An excavator grapple is parked on its side, and its coupler adapter then rests on the edge of the adapter plate and on the ends of two 15 mm cheeks. A pad on the outside of each cheek has to widen that resting end and take the scraping beside it. Measured from the adapter plate, the cheek stands 110 mm high at this end. The end has a notch 18 mm deep between 12 and 92 mm, which must stay fully open up to 72 mm. The pad may reach at most 200 mm along the cheek from its resting end, and stand out at most 20 mm. It carries part of the grapple's weight of about 280 kg, on stones and concrete. With two on each grapple, 400 are needed a year.

A flat piece is enough here, since the pad only adds steel where the cheek wears. It is laser-cut from 15 mm S355, which welds readily to the cheek and doubles the resting end from 15 to 30 mm wide.

The pad is 48 mm wide and 158 mm long, and lies from 62 to 110 mm above the adapter plate. Its outer edge is level with the cheek's at the resting end. The lower edge steps back 18 mm to keep the notch open, then slopes down at 45 degrees to a foot 20 mm wide, flush with the cheek's end. At the other end the outer corner is cut off, 16 x 24 mm, so that no square corner stands out to catch. The flat part can lie with either face against a cheek, so one cut shape serves both sides.

The part in CadQuery (millimetres):

```python
"""Wear pad. x runs away from the adapter plate and starts 62 mm above it, y runs along the cheek from its resting end, z is the thickness."""

import cadquery as cq

PLATE = 15  # thickness of the pad, and of the cheek
CHEEK_NOTCH = (12, 92, 18)  # from, to, depth
PAD_W = 48
PAD_H = 158
PAD_BEVEL = 16

toe = CHEEK_NOTCH[2]
rim = [
    (0, toe),
    (10, toe),
    (10 + toe, 0),
    (PAD_W, 0),
    (PAD_W, PAD_H - 24),
    (PAD_W - PAD_BEVEL, PAD_H),
    (0, PAD_H),
]
pad = cq.Workplane("XY").polyline(rim).close().extrude(PLATE)

result = pad
```
